At the back of the robot's hull the end of a plate sticks out and looks unfinished. Cover it with a smooth shape that falls toward the rear.

Datum: the centre of the plate's last stud, at the level of the plate's underside. The plate's top is at 3.2 mm, and the stud on it is 4.82 mm across and 1.7 mm high. The plate ends 3.9 mm behind the stud. Another stud, 8 mm ahead, rises only to 1.7 mm above datum. A larger plate roofs the place over at 9.6 mm, from 4 mm ahead of the stud; its rear edge is 12 mm behind the stud, and the cover should end level with it. The track runs 5 mm to the outer side.

One stud is all there is to hold it, yet it must not swivel into the track. Only light knocks act on it. 100,000 a year.

With a single stud, the shape itself has to stop the turning. I let the cover sit on two levels: two cells rest at plate height, 3.2 mm up, and the third drops behind the plate down to datum. The step's face stands 0.2 mm from the plate's rear edge, so the cover can turn only a few degrees.

It is 7.8 mm wide, which leaves 1.1 mm to the track, and 23.8 mm long, ending level with the roof plate. The top is one arc of 51 mm radius, from a 2 mm lip at the rear to 8 mm at the front, which lies ahead of the plate above; under that plate's front edge 2.2 mm stay free.

Inside it is hollow under a skin of about 1 mm that follows the curve. This still clears the stud, though only by 0.04 mm at the stud's rear edge; if it touches there, the cover stands a few hundredths high, which does no harm. Between the two hollows, over the plate's rear edge, a bar 3.2 mm long stays solid and about 2.2 mm thick. A shallow sink mark can show on top of it, but the plate above hides that spot from above. A pin between the two raised cells helps grip. I mould it in ABS; the parting line steps up with the underside, and no slide is needed.

The model, in FreeCAD:

```python
"""Tail slope."""

import FreeCAD as App
import Part
from FreeCAD import Vector
from math import radians, sqrt, tan

U = 8  # stud and hole pitch
PLATE = 3.2
GAP = 0.1  # each face stands this far inside the grid
SOCKET = 4.8  # at its mouth; it narrows by the draft, as the stud does
BAR = 3.2
ROOF, SLOPE_ROOF = 1.2, 1.0
DRAFT = 0.5
LEAN = tan(radians(DRAFT))
TAIL_SLOPE = (1, 3, U, 2.0, 3 * U)


def prism(width, length, z0, z1, at=(0, 0)):
    """A block that narrows from z0 to z1 by the draft."""
    wires = []
    for z in (z0, z1):
        x = width / 2 - LEAN * abs(z - z0)
        y = length / 2 - LEAN * abs(z - z0)
        corners = [(-x, -y), (x, -y), (x, y), (-x, y), (-x, -y)]
        wires.append(Part.makePolygon([Vector(at[0] + a, at[1] + b, z) for a, b in corners]))
    return Part.makeLoft(wires, True, True)


def post(d, z0, z1, at=(0, 0)):
    """A round post that narrows from z0 to z1 by the draft."""
    h = abs(z1 - z0)
    return Part.makeCone(d / 2, d / 2 - LEAN * h, h, Vector(*at, z0), Vector(0, 0, z1 - z0))


def across(shape, width, x=0):
    """A side view (y, z), drawn out along x."""
    return shape.translated(Vector(x - width / 2, 0, 0)).extrude(Vector(width, 0, 0))


def cells(nx, ny, at=(0, 0)):
    return [(at[0] + (i - (nx - 1) / 2) * U, at[1] + (j - (ny - 1) / 2) * U) for i in range(nx) for j in range(ny)]


def room(nx, ny, z0, z1, at=(0, 0)):
    """The hollow that takes nx by ny studs, between walls and pins."""
    grow = 2 * LEAN * (z1 - z0)
    void = prism((nx - 1) * U + SOCKET, (ny - 1) * U + SOCKET, z0, z1, at)
    if nx * ny > 1:
        for spot in cells(max(nx - 1, 1), max(ny - 1, 1), at):
            void = void.cut(post(BAR + grow, z1, z0, spot))
    return void


def slope_side(nx, ny, height, lip, run, drop=0):
    """The side view of a slope that rises toward +y, or of the room that lies drop under it."""
    front, back, rise = -ny * U / 2, ny * U / 2 + 2, height - lip
    radius = (run ** 2 + rise ** 2) / (2 * rise)
    yc, zc = front + run, height - radius
    front, back, bottom, top, radius = front + drop, back - drop, -3 + drop, height - drop, radius - drop

    def on_arc(y):
        return Vector(0, y, zc + sqrt(radius ** 2 - (y - yc) ** 2))

    start, crest = on_arc(front), Vector(0, yc, top)
    arc = Part.Arc(start, on_arc((front + yc) / 2), crest).toShape()
    lines = Part.makePolygon([crest, Vector(0, back, top), Vector(0, back, bottom), Vector(0, front, bottom), start])
    return Part.Face(Part.Wire([arc, *lines.Edges]))


def undercut(ny, raised, step):
    """What is cut from under the last cells of a piece, so that it sits on two levels."""
    y = (ny / 2 - raised) * U - GAP
    points = [(y - LEAN * (step + 1), -1), (y, step), (ny * U, step), (ny * U, -1)]
    return Part.Face(Part.makePolygon([Vector(0, *p) for p in [*points, points[0]]]))


sizes = TAIL_SLOPE
raised = 2
step = PLATE

nx, ny, height = sizes[:3]
void = room(nx, ny - raised, 0, height - ROOF, (0, -raised * U / 2))
void = void.fuse(room(nx, raised, step, height - ROOF, (0, (ny - raised) * U / 2)))
void = void.common(across(slope_side(*sizes, drop=SLOPE_ROOF), nx * U))

piece = prism(nx * U - 2 * GAP, ny * U - 2 * GAP, 0, height + 1)
piece = piece.common(across(slope_side(*sizes), nx * U))
piece = piece.cut(across(undercut(ny, raised, step), nx * U))
piece = piece.cut(void)

result = piece.removeSplitter()
Part.show(result)
```
